The head of a heat lamp hangs on this stem, which lets it tilt at one end and roll at the other. Distances are from the tilt axis, back toward the arm.

- Tilt joint: an M5 bolt through two ears, 5.2 mm apart. A friction washer, 1 mm thick and 14 across, lies against each ear.
- Roll bush: 8.15 mm bore, from 17 to 50.7 mm. It is fixed to the stem by a hardened 4 mm pin at 47.5, square to the tilt bolt.
- Room: up to 55 mm behind the axis. In front, the head's face tilts past at 14.5 mm and the cord's bushing, which stands out of it, at 13.6 mm.
- Load: up to 4.1 N m of bending at the tilt axis, in any direction.
- It is in view and is touched; 20,000 a year.

One end has to be round and the other flat, and flattening a bar gives both without a weld. The stem is 8 mm bright S355 rod, 60 mm long, formed on a wire former, cross-drilled in a jig and chromed.

The flat is 3.2 mm thick, which fills the space between the two washers. The squeezed metal spreads to 15.7 mm, enough to back the washers' full 14 mm. A 5.2 mm hole takes the bolt. The end reaches 7 mm past it, and its corners swing at 9.3 mm, inside the bushing's 13.6.

Square corners would swing at 10.5 mm and, when the head is tilted, stand up to 3.5 mm out of the 14 mm wide ears, where a hand can catch them. So the corners are rounded to 3 mm and the end's edges to 0.4 mm, trimmed and coined on the former, ahead of the chrome. The corners still stand up to 2.3 mm out, but round and smooth; the washers lose only a 0.4 mm sliver of their backing at the tip.

The weakest place is the flat at its hole, bent across its thickness: 4.1 N m over 17.9 mm³ is 229 MPa, against 355. The taper back to round ends 16.6 mm from the axis, just before the bush. The rod runs 5.5 mm past the pin's centre, which leaves 3.5 mm of metal behind the hole.

The part in FreeCAD (millimetres):

```python
"""Head stem."""

import FreeCAD as App
import Part
from FreeCAD import Vector

WINDOW_X = (-36, -29)
STRUT_PIN_D = 5
SHAFT_D = 8
SHAFT_L = 60
SHAFT_FLAT = 14
SHAFT_END = 7
SHAFT_CORNER = 3  # the end is touched when the head is tilted
TILT_X = -80
ROLL_PIN_D = 4
ROLL_PIN_X = sum(WINDOW_X) / 2


def rounded_rect(width, height, radius, z):
    """A wire around the z axis, with rounded corners."""
    x, y = width / 2 - radius, height / 2 - radius
    centres = [Vector(x, y, z), Vector(-x, y, z), Vector(-x, -y, z), Vector(x, -y, z)]
    arcs = [
        Part.makeCircle(radius, c, Vector(0, 0, 1), 90 * i, 90 * (i + 1))
        for i, c in enumerate(centres)
    ]
    edges = []
    for arc, following in zip(arcs, arcs[1:] + arcs[:1]):
        line = Part.makeLine(arc.Vertexes[-1].Point, following.Vertexes[0].Point)
        edges += [arc, line]
    return Part.Wire(edges)


def flat_ended(d, length, flat, end, corner):
    """A rod down z from the hole in its hammered, rounded end; the flat faces y."""
    bottom = end - flat
    piece = Part.makeBox(1.96 * d, 0.4 * d, flat, Vector(-0.98 * d, -0.2 * d, bottom))
    corners = [
        e
        for e in piece.Edges
        if e.BoundBox.ZMin > end - 0.01 and e.BoundBox.YLength > 0.01
    ]
    piece = piece.makeFillet(corner, corners)
    # all but those that meet the neck
    rims = [
        e
        for e in piece.Edges
        if e.BoundBox.YLength < 0.01 and e.BoundBox.ZMax > bottom + 0.01
    ]
    piece = piece.makeFillet(0.05 * d, rims)

    section = rounded_rect(1.96 * d, 0.4 * d, 0.05 * d, bottom)
    circle = Part.Wire(Part.makeCircle(d / 2, Vector(0, 0, bottom - 1.2 * d)))
    neck = Part.makeLoft([section, circle], True)

    rod = Part.makeCylinder(d / 2, length - flat - 1.2 * d, Vector(0, 0, end - length))
    pin = Part.makeCylinder(
        (STRUT_PIN_D + 0.2) / 2, d, Vector(0, -d / 2, 0), Vector(0, 1, 0)
    )
    return piece.fuse(neck).fuse(rod).cut(pin)


stem_pin = Part.makeCylinder(
    ROLL_PIN_D / 2,
    2 * SHAFT_D,
    Vector(-SHAFT_D, 0, TILT_X - ROLL_PIN_X),
    Vector(1, 0, 0),
)

stem = flat_ended(SHAFT_D, SHAFT_L, SHAFT_FLAT, SHAFT_END, SHAFT_CORNER).cut(stem_pin)

result = stem
Part.show(result)
```
